The operating panel of a training cell, 40 a year, needs a front that holds a touch panel and six small controls at a comfortable slope, and students press on it with up to about 50 N. The touch panel needs a 176 × 124 mm cut-out and covers 188 × 136; two slotted legs, 40 mm wide with their centre lines 114 mm either side of its middle, carry the front on M6 screws. The controls have M8 necks, two of them with Ø23 knobs, and the front may reach 148 mm below the touch panel's centre, where it would meet the table, and 100 mm above.

The front is flat and full of openings, so it is laser cut from 5 mm white acrylic in one pass, with no bending or painting.

Its width of 268 mm ends flush with the legs' outer faces. The cut-out comes within 6 mm of each leg, so the legs back the plate right beside the touch panel, where it is pressed. Two Ø6.6 holes over each leg take the screws, near the top and below the cut-out.

All six controls stand in one row, 96 mm below the touch panel's centre, in Ø8.3 holes. The knobs then clear the touch panel's frame by 16.5 mm. They are 40 mm apart, which leaves 17 mm between them for fingers. The plate is 240 mm high, and its corners are rounded by 2 mm.

The model, in OpenSCAD:

```openscad
// Panel plate. The origin lies in the plane of its back face, midway between the legs,
// 148 mm below the touch panel's centre and 4 mm below the plate's lower edge; y runs up the slope.

$fn = 96;
eps = 0.01;

CLEAR_6 = 6.6;
PROFILE = 40;

PANEL_width = 268;
PANEL_height = 240;
PANEL_foot = 4;
PANEL_t = 5;
PANEL_screws_y = [66, 222];
PANEL_controls_y = 52;

HMI_cut = [176, 124];  // 7 inch
HMI_y = 148;

KNOBS_X = [-66, -26];
LAMPS_X = [48, 66];
TEACH_X = 18;
TOGGLE_X = 82;
CONTROL_THREAD = 8;

corner = 2;

LEG_X = (PANEL_width - PROFILE) / 2;
CONTROLS_X = concat(KNOBS_X, [TEACH_X], LAMPS_X, [TOGGLE_X]);


module rectangle(size, r) {
    offset(r = r)
        offset(delta = -r)
            square(size, center = true);
}

module hole(d, x, y) {
    translate([x, y, -eps])
        cylinder(d = d, h = PANEL_t + 2 * eps);
}


difference() {
    translate([0, PANEL_foot + PANEL_height / 2, 0])
        linear_extrude(height = PANEL_t)
            rectangle([PANEL_width, PANEL_height], corner);

    for (x = [-LEG_X, LEG_X], y = PANEL_screws_y)
        hole(CLEAR_6, x, y);

    for (x = CONTROLS_X)
        hole(CONTROL_THREAD + 0.3, x, PANEL_controls_y);

    translate([0, HMI_y, -eps])
        linear_extrude(height = PANEL_t + 2 * eps)
            rectangle(HMI_cut, corner);
}
```
